- Job: turns a robot's wrist by 90° as an air cylinder pushes it, and is locked at both ends of its travel.
- Datum: on the rack's axis, level with the pinion's axis, cylinder extended. x points to the pinion, z to the cylinder.
- Pinion: module 2, 20 teeth, 20° pressure angle, 16 mm wide, axis at x = 27.
- Guide: 18 mm bore from z = -21 to 47.
- Piston rod: 16 mm diameter, end face at z = 14, with an M10 thread 17 mm deep.
- Travel: 31.4 mm toward +z.
- Lock bolt: comes from -x at z = 5 and stops at x = -5. Its tip is 6.2 mm across and widens by 8° per side. It must press the rack toward the end of its travel.
- Forces: 1.2 kN from the cylinder; 3.4 kN between pinion and bolt in a quick stop.
- 400 a year.

A round rack runs in a plain bore, so the guiding surfaces need only boring, turning and grinding. I make it 17.92 mm across for the 18 mm bore.

Nine tooth gaps reach 9.4 mm beyond the contact point at each end of travel. The pitch line lies 7 mm from the axis, where a tooth is still 11 mm wide. If one tooth takes the whole 3.4 kN at the pitch line, its root sees about 140 MPa. C45 suits that, and hardening protects the flanks and lock holes from wear.

Two 8.5 mm holes in the back, one for each end position, receive the bolt. Each leans by 8°, so one side lies flat on the bolt's taper instead of touching at a point. They leave about 7.5 mm of core behind the teeth.

The M10 stud is turned in one piece with the rack. A relief behind its thread lets the shoulder seat on the rod.

CAD program (OpenSCAD, mm):

```openscad
// Wrist rack. A round rack, screwed into the piston rod with thread lock; the lock's bolt drops into one of two holes in its back.
//
// Each hole leans by the bolt's taper, so that one side of it lies flat on the bolt.

$fn = 96;

FLIP = 90;
MODULE = 2;
PINION_TEETH = 20;
BACKLASH = 0.15;
ROOT_FILLET = 0.6;
PINION_R = MODULE * PINION_TEETH / 2;
RACK_D = 18;
RACK_TOP = 14;
RACK_END = -53;
RACK_GAPS = [-7:1];
RACK_STUD = 14;
RACK_STROKE = PINION_R * FLIP * PI / 180;
LOCK_Z = 5;
// the bolt's taper wedges the rack toward the end of its travel
LOCK_TIP = 6.2;
LOCK_TAPER = 8;
LOCK_BITE = 4;
LOCK_HOLE = 8.5;

RACK_FIT = RACK_D - 0.08;
STUD_D = 10;
STUD_CORE = 8;
STUD_RELIEF = 2.65;
RACK_SKIN = [
    [RACK_FIT - 2, RACK_END],
    [RACK_FIT, RACK_END + 1],
    [RACK_FIT, RACK_TOP],
    [STUD_CORE, RACK_TOP],
    [STUD_CORE, RACK_TOP + STUD_RELIEF],
    [STUD_D, RACK_TOP + STUD_RELIEF],
    [STUD_D, RACK_TOP + RACK_STUD - 1],
    [STUD_CORE, RACK_TOP + RACK_STUD]
];

line = RACK_D / 2 - MODULE;
flank = tan(20);
root = line - 1.25 * MODULE;
tip = RACK_D / 2 + 2 * ROOT_FILLET;  // the rounded outer corners stay clear of the rack

function half(x) = PI * MODULE / 4 + BACKLASH / 2 + (x - line) * flank;

// Revolves [diameter, z] points about z.
module turned(profile) {
    rotate_extrude()
        polygon([for (p = profile) [p[0] / 2, p[1]]]);
}

// The space between two teeth, across the rack.
module tooth_gap() {
    rotate([90, 0, 0])
        linear_extrude(2 * RACK_D, center = true)
            offset(r = ROOT_FILLET)
                offset(delta = -ROOT_FILLET)
                    polygon([
                        [root, -half(root)],
                        [tip, -half(tip)],
                        [tip, half(tip)],
                        [root, half(root)]
                    ]);
}

// A hole in the rack's back, with one side flat on the bolt.
module lock_hole(side, stroke) {
    translate([LOCK_BITE - RACK_D / 2, 0, LOCK_Z - stroke + side * LOCK_TIP / 2])
        rotate([0, side * LOCK_TAPER, 0])
            translate([-2 * LOCK_BITE, 0, -side * LOCK_HOLE / 2])
                rotate([0, 90, 0])
                    cylinder(d = LOCK_HOLE, h = 2 * LOCK_BITE + 2);
}

difference() {
    turned(concat([[0, RACK_END]], RACK_SKIN, [[0, RACK_TOP + RACK_STUD]]));
    for (k = RACK_GAPS)
        translate([0, 0, (k + 0.5) * PI * MODULE])
            tooth_gap();
    lock_hole(-1, 0);
    lock_hole(1, RACK_STROKE);
}
```
